This cap covers the infrared emitter and receiver of a pool robot's wall sensor, at a rate of 12,000 a year, and must pass their light while it keeps water out. Taking the sensor body's shoulder as zero, a round nose 14.7 mm across at its foot and 14.6 at its top rises 3.8 mm, and a black fin 1.1 mm thick and 11.9 mm long stands on it up to 4.9 mm to part the two beams, which leave 3.3 mm either side of the fin's middle. A rubber bumper surrounds it all with a 21.5 mm bore and a rim at 8.5 mm, and takes the knocks; sun and chlorinated water reach the outer face.

Light that crosses inside the cap would look like a wall ahead, so the cap must not bridge the fin. A slot of 1.2 x 12 mm goes right through its face, and the fin fills it up to the surface. Past each end of the slot 2.6 mm of the cap still joins its two halves, so a little light can creep round there; whether it troubles the receiver must be measured on the first caps.

Polycarbonate, tinted to pass infrared and stabilised against ultraviolet, is tough enough for an outside part and moulds with the lenses in one piece. Over each beam stands a convex lens 5.6 mm across, about as large as fits beside the slot. The lenses rise to 6.4 mm, about 2 mm below the bumper's rim, so a flat wall cannot scratch them.

The side wall is about 1.2 mm thick and slides over the nose with 0.1 mm all round for adhesive. That bond is 3.8 mm deep, about 175 mm², besides the end face and the slot. The end wall is 1.1 mm thick and set 0.6 mm below a raised rim.

CAD program (CadQuery, mm):

```python
"""Sensor window. A cap of infrared-passing polycarbonate, with a lens for each element; it is bonded all over the nose, and round the baffle. The sensor body's shoulder lies at z = 5.5."""

import cadquery as cq

BARREL_SEAT = 3.5
BARREL_FLANGE_T = 2
NOSE_D, NOSE_Z, WINDOW_D, WINDOW_Z = 14.6, 9.3, 17.4, 11
WINDOW_SEAT = BARREL_SEAT + BARREL_FLANGE_T
EYE_PITCH, EYE_D = 6.6, 5.6
BAFFLE_T, BAFFLE_L, DISH_Z = 1.2, 12, WINDOW_Z - 0.6  # the slot for the baffle, the black fin that parts the two eyes; DISH_Z is the face that the fin comes up to

inside = NOSE_D / 2 + 0.1
window = (
    cq.Workplane("XZ")
    .polyline([(inside + 0.05, WINDOW_SEAT), (WINDOW_D / 2, WINDOW_SEAT), (WINDOW_D / 2 - 0.1, WINDOW_Z), (inside, WINDOW_Z), (inside - 0.4, DISH_Z),
               (0, DISH_Z), (0, NOSE_Z), (inside, NOSE_Z)])
    .close()
    .revolve(360, (0, 0, 0), (0, 1, 0))
)

lens = cq.Workplane("XY").sphere(0.6 * EYE_D).intersect(
    cq.Workplane("XY", origin=(0, 0, 0.33 * EYE_D)).box(2 * EYE_D, 2 * EYE_D, EYE_D, centered=(True, True, False))
)
for x in (-EYE_PITCH / 2, EYE_PITCH / 2):
    window = window.union(lens.translate((x, 0, DISH_Z - 0.33 * EYE_D)))

window = window.cut(cq.Workplane("XY").box(BAFFLE_T, BAFFLE_L, 2 * WINDOW_Z, centered=(True, True, False)))

result = window
```
